This is the upper half of a swivelling wheel carrier under a mopping robot. Datum: swivel axis at floor level.

It hangs in two flanged bushes, bore 8: lower flange face at z 32.5, flange 15 across, upper face at z 47.5. A DIN 6799 size 6 clip retains it. A gear turns above z 50.1. The well round it has radius 58.5 and its roof at z 38.5.

The lower half, 114 mm across, meets it at z 17.5. Its 2.6 x 8 screws, at radius 20.5 and 33°, 90°, 213° and 270°, enter at z 13.8 through 6 mm sockets. Between the halves runs a 3 mm axle along x. Tyres, 35 across and up to 36 once stretched on, fill x 25.5 to 50.5 on both sides. A 20.4 mm crown gear on the axle pushes a 7 mm washer toward +x, back face at x 14.9. A 3 mm drive shaft comes down the axis; its 11.4 mm pinion and collar end at z 30.4.

Load: 109 N down on the bushes. Wet, with hair. 100,000 a year.

Axle, drive shaft and bushes all rub on this one piece, so it is acetal, moulded with its parting at the axle. Two slides form the journal, which therefore needs no draft.

The journal is 7.8 mm across and ends at z 49.8, with the clip's groove at z 48, 0.5 mm above the upper flange. The clip then touches only when the robot is lifted. Two shallow flats keep the parting line off the bushes. They start at z 32.5, with the lower bush: from the back of its flange, at z 33.5, they would leave the line running in its lowest 1 mm. The shaft's bore is 3.2 mm up to z 35 and wider above, so the shaft is guided low, near its pinion.

A closed chamber of 15.5 mm radius keeps hair off the crown gear, and a flat inside it takes the washer's thrust. The fenders have a 20 mm radius, 2 mm clear of the tyres. They are cut off at z 36, 2.5 mm under the roof, and left open there. Four bosses reach down into the lower half's sockets and locate it.

The part in CadQuery (millimetres):

```python
"""Turret housing. Deck, fenders, crown chamber and journal"""

import math
import cadquery as cq

THIN = 1.8  # inner mouldings
RIB = 1.4
DRAFT = 1
FINE_DRAFT = 0.6  # ribs, bosses and bores
PLAY = 0.2
INSIDE_R = 0.8
PILOT_D, PILOT_DEEP = 2.1, 7.5
BOSS_D = 5.6
TURRET_R = 57
WHEEL_D = 35
AXLE_Z = WHEEL_D / 2
WINDOW_X = 22.5
POCKET_R, POCKET_END_X, FENDER_T = 20, 51.5, 1.5  # 2 mm round a tyre, which grows to 36 as it is stretched on
FENDER_Z, FENDER_GAP = 36, 22  # the fenders are open at the top, and stay 2.5 under the well's roof
DISC_SCREW_R, DISC_SCREW_ANGLES = 20.5, (33, 90, 213, 270)
DISC_SCREW_Z = 12
SHAFT_BORE_D = 3.2
CHAMBER_R, CHAMBER_Z = 15.5, 32.5  # crown gear chamber; its wall and the pockets' are the axle's seats
WASHER_D = 7
WASHER_T = 0.5
CROWN_HUB_X = 14.4  # through the washer it bears on a flat of that wall, which keeps the teeth in mesh
FLANGED_BUSH_BORE = 8  # shaft diameter
BEARING_L = 15  # over both flanges
CLIP_GROOVE_D = 6
CLIP_T = 0.7
CLIP_Z = CHAMBER_Z + BEARING_L + 0.5  # a cocked turret takes 0.2 of this gap, so the clip meets the flange only when the robot is lifted
JOURNAL_D, JOURNAL_Z = FLANGED_BUSH_BORE - PLAY, CLIP_Z + CLIP_T + 1.1
SHAFT_GUIDE_Z = CHAMBER_Z + 2.5  # the drive shaft bears in the journal up to here


def polar(r, angle):
    return r * math.cos(math.radians(angle)), r * math.sin(math.radians(angle))


DISC_SCREWS = [polar(DISC_SCREW_R, a) for a in DISC_SCREW_ANGLES]


def level(z):
    return cq.Workplane("XY", origin=(0, 0, z))


def posts(places, d, root, tip, draft=FINE_DRAFT):
    """Round bosses or cored holes, d across at their tip and wider toward their root."""
    wide = d / 2 + abs(tip - root) * math.tan(math.radians(draft))
    low, high = (wide, d / 2) if tip > root else (d / 2, wide)
    post = cq.Solid.makeCone(low, high, abs(tip - root))
    return level(min(root, tip)).pushPoints(places).eachpoint(lambda loc: post.moved(loc), True)


def thrust_flat(root):
    """Half of the flat that takes the crown gear's thrust; its draft brings it to the washer's back."""
    x = CROWN_HUB_X + WASHER_T - 0.05 + RIB / 2
    return (
        cq.Workplane("YX", origin=(x, 0, root))
        .rect(WASHER_D + 2.6, RIB)
        .extrude(root - AXLE_Z, taper=FINE_DRAFT)
    )


def fender(side, r, x0, x1):
    """Half a barrel over a wheel"""
    x = side * (x0 + x1) / 2
    walls = level(AXLE_Z).center(x, 0).rect(x1 - x0, 3 * r).extrude(2 * r, taper=DRAFT)
    return (
        cq.Workplane("YZ", origin=(x, 0, AXLE_Z))
        .circle(r)
        .extrude(x1 - x0, both=True)
        .intersect(walls)
    )


deck, boss_z = AXLE_Z + THIN, DISC_SCREW_Z + THIN

housing = level(AXLE_Z).circle(TURRET_R).extrude(THIN)
for side in (1, -1):
    housing = housing.union(fender(side, POCKET_R + FENDER_T, WINDOW_X - THIN, POCKET_END_X + FENDER_T))
housing = (
    housing.cut(level(FENDER_Z).rect(2 * TURRET_R, 2 * TURRET_R).extrude(POCKET_R))
    .union(posts([(0, 0)], 2 * (CHAMBER_R + THIN), deck, CHAMBER_Z, DRAFT))
    .union(level(deck).rect(2 * WINDOW_X - 1, SHAFT_BORE_D + 2).extrude(SHAFT_BORE_D / 2 - 0.2, taper=20))
)

# two flats keep the parting line off the bushes, lower flange included, and spread the grease
flats = (
    level(CHAMBER_Z)
    .pushPoints([(JOURNAL_D / 2, 0), (-JOURNAL_D / 2, 0)])
    .rect(0.3, JOURNAL_D)
    .extrude(JOURNAL_Z - CHAMBER_Z)
)
clip_groove = level(CLIP_Z).circle(JOURNAL_D).circle(CLIP_GROOVE_D / 2).extrude(CLIP_T + 0.1)
journal = (
    level(CHAMBER_Z)
    .circle(JOURNAL_D / 2)
    .extrude(JOURNAL_Z - CHAMBER_Z)
    .faces(">Z")
    .chamfer(0.4)
    .cut(flats)
    .cut(clip_groove)
)
housing = housing.union(journal)

for side in (1, -1):
    gap = (
        level(FENDER_Z - 3)
        .center(side * (WINDOW_X + POCKET_END_X) / 2, 0)
        .rect(POCKET_END_X - WINDOW_X - 0.8, FENDER_GAP)
        .extrude(3)
    )
    housing = housing.cut(fender(side, POCKET_R, WINDOW_X, POCKET_END_X)).cut(gap)

chamber = (
    posts([(0, 0)], 2 * CHAMBER_R, AXLE_Z, CHAMBER_Z - THIN, DRAFT)
    .faces(">Z")
    .edges()
    .fillet(INSIDE_R)
)
housing = housing.cut(chamber).union(thrust_flat(CHAMBER_Z - THIN))

bore_r, roof_z = SHAFT_BORE_D / 2, CHAMBER_Z - THIN
relief_r = bore_r + 0.15
shaft_bore = (
    cq.Workplane("XZ")
    .polyline(
        [
            (0, roof_z),
            (bore_r + 0.3, roof_z),
            (bore_r, roof_z + 0.3),
            (bore_r, SHAFT_GUIDE_Z),
            (relief_r, SHAFT_GUIDE_Z),
            (relief_r + (JOURNAL_Z - SHAFT_GUIDE_Z) * math.tan(math.radians(FINE_DRAFT)), JOURNAL_Z),
            (0, JOURNAL_Z),
        ]
    )
    .close()
    .revolve(360, (0, 0, 0), (0, 1, 0))
)
axle_seats = cq.Workplane("YZ", origin=(0, 0, AXLE_Z)).circle(bore_r).extrude(WINDOW_X + 1, both=True)
housing = housing.cut(shaft_bore).cut(axle_seats)

housing = (
    housing.union(posts(DISC_SCREWS, BOSS_D, AXLE_Z, boss_z))
    .union(posts(DISC_SCREWS, BOSS_D + 2, deck, boss_z + PILOT_DEEP + 1.2))
    .cut(level(boss_z).pushPoints(DISC_SCREWS).circle(PILOT_D / 2).extrude(PILOT_DEEP))
    .cut(posts(DISC_SCREWS, PILOT_D, boss_z, boss_z + 0.25, draft=45))
)

result = housing
```
